This is the outermost phase conductor of a 2 m busway section, carrying 1250 A, and 50 kA for 1 s in a fault. It must still conduct at 950 °C.

Datum: mid-length, on the middle line of its straight run.
- Both ends enter a joint pack as blades 120 high and 5 thick, ending at x = ±980 and offset 17 to the rear. The last 45 is contact face and must be flat.
- Up to x = ±888 the bar lies straight in a clamped stack and its end seals.
- Insulation 1.25 thick goes round it at mid-length, and mica tape must be able to follow its shape.
- At mid-length a ceramic stop crosses each edge, to hold the bar lengthwise. Its face is an arc of radius 23 centred 77 from the middle line, and wants 0.75 of play to the insulation.

The works needs 6,000 a year.

Copper ETP melts at 1085 °C, so it outlasts the fire. Drawn, tinned bar of 120 x 5 already has the blade's section, so it runs from tip to tip with no joint: 595 mm², 2.1 A/mm². Its edges are fully rounded, which spares the tape a sharp corner.

The offset of 17 is cranked at 30°, between about x = 890 and 925. At 18° the crank would run to about 947, into the contact face that starts at 935. The bends are R8 inside.

Each edge has a scallop of radius 25, 8 deep, which leaves room for insulation and play round the stop. Its rims are chamfered by 1 for the tape. The 518 mm² left there carries 2.4 A/mm², and 97 A/mm² in the fault. Bevels 1 deep and 3 long on both flats lead each tip into the pack.

The model, in build123d:

```python
"""Bar L1."""

from math import copysign, radians, tan
from build123d import *

LENGTH = 1960  # over the tips; the joint pack makes it 2000
BAR_HEIGHT = 120  # centred in the housing
BAR_THICKNESS = 5
EARTH_THICKNESS = 2.5
TIP_PITCH = 16
TIP_BEVEL = (1, 3)  # deep and long, off each flat of a live tip, leads into the joint pack
CRANK_X = 893
CRANK_RADIUS = 8  # inside
CRANK_ANGLE = {"L1": 30, "L2": 18, "N": 18, "PE": 30}  # L3 runs straight
EARTH_SLOT = TIP_PITCH - BAR_THICKNESS  # between earth tip and N
WRAP = 1.25  # thirteen layers of mica
PHASES = ("N", "L3", "L2", "L1")
STACK_PITCH = BAR_THICKNESS + 2 * WRAP
PACKER = 1
ROOM_WIDTH = EARTH_THICKNESS + len(PHASES) * STACK_PITCH + 2 * PACKER
EARTH_Y = (EARTH_THICKNESS - ROOM_WIDTH) / 2
STACK_Y = EARTH_THICKNESS / 2  # middle of the four live bars
BAR_Y = {name: STACK_Y + (k - 1.5) * STACK_PITCH for k, name in enumerate(PHASES)}
CRANK = {name: (k - PHASES.index("L3")) * (TIP_PITCH - STACK_PITCH) for k, name in enumerate(PHASES)}
EARTH_TIP_Y = BAR_Y["N"] + CRANK["N"] - EARTH_SLOT - (BAR_THICKNESS + EARTH_THICKNESS) / 2
CRANK["PE"] = EARTH_TIP_Y - EARTH_Y
SCALLOP_RADIUS = 25  # gentle enough for the tape to follow
SCALLOP_DEPTH = 8  # leaves 520 mm2
SCALLOP_CHAMFER = 1
SCALLOP_Z = BAR_HEIGHT / 2 - SCALLOP_DEPTH + SCALLOP_RADIUS


def tip_bevel(bevel, end, face, side):
    """The wedge that comes off a tip at x = end, seen from above; its flat lies at y = face and looks toward side."""
    deep, long = bevel
    return (end - copysign(long, end), face), (end, face - side * deep), (end, face)


def bar_path(name, length):
    """The middle line of a conductor: straight through the housing, cranked out to its tip at both ends."""
    end, crank = length / 2, CRANK[name]
    with BuildLine() as path:
        if crank:
            knee = CRANK_X + abs(crank) / tan(radians(CRANK_ANGLE[name]))
            radius = CRANK_RADIUS + (EARTH_THICKNESS if name == "PE" else BAR_THICKNESS) / 2
            FilletPolyline((-end, crank), (-knee, crank), (-CRANK_X, 0), (CRANK_X, 0), (knee, crank), (end, crank), radius=radius)
        else:
            Line((-end, 0), (end, 0))
    return path.wire()


def scallops(wrap=0):
    """What both scallops and their chamfers take off a live bar, or off a bar with a wrap of that thickness."""
    face, wall, bevel = BAR_THICKNESS / 2 + wrap, SCALLOP_Z - SCALLOP_RADIUS + wrap, SCALLOP_CHAMFER + wrap / 2
    with BuildPart() as room:
        with BuildSketch(Plane.YZ):
            Polygon((-face, SCALLOP_Z), (-face, wall - bevel), (bevel - face, wall), (face - bevel, wall), (face, wall - bevel), (face, SCALLOP_Z), align=None)
        revolve(axis=Axis((0, 0, SCALLOP_Z), (0, 1, 0)))
        mirror(about=Plane.XY)
    return room.part


name = "L1"

path, seats = bar_path(name, LENGTH), scallops()
with BuildPart() as bar:
    with BuildSketch(Plane.YZ.offset(-LENGTH / 2)):
        with Locations((CRANK[name], 0)):
            SlotOverall(BAR_HEIGHT, BAR_THICKNESS, rotation=90)
    sweep(path=path)
    with BuildSketch():
        for end in (-LENGTH / 2, LENGTH / 2):
            for side in (-1, 1):
                Polygon(*tip_bevel(TIP_BEVEL, end, CRANK[name] + side * BAR_THICKNESS / 2, side), align=None)
    extrude(amount=BAR_HEIGHT / 2, both=True, mode=Mode.SUBTRACT)
    add(seats, mode=Mode.SUBTRACT)

result = bar.part
```
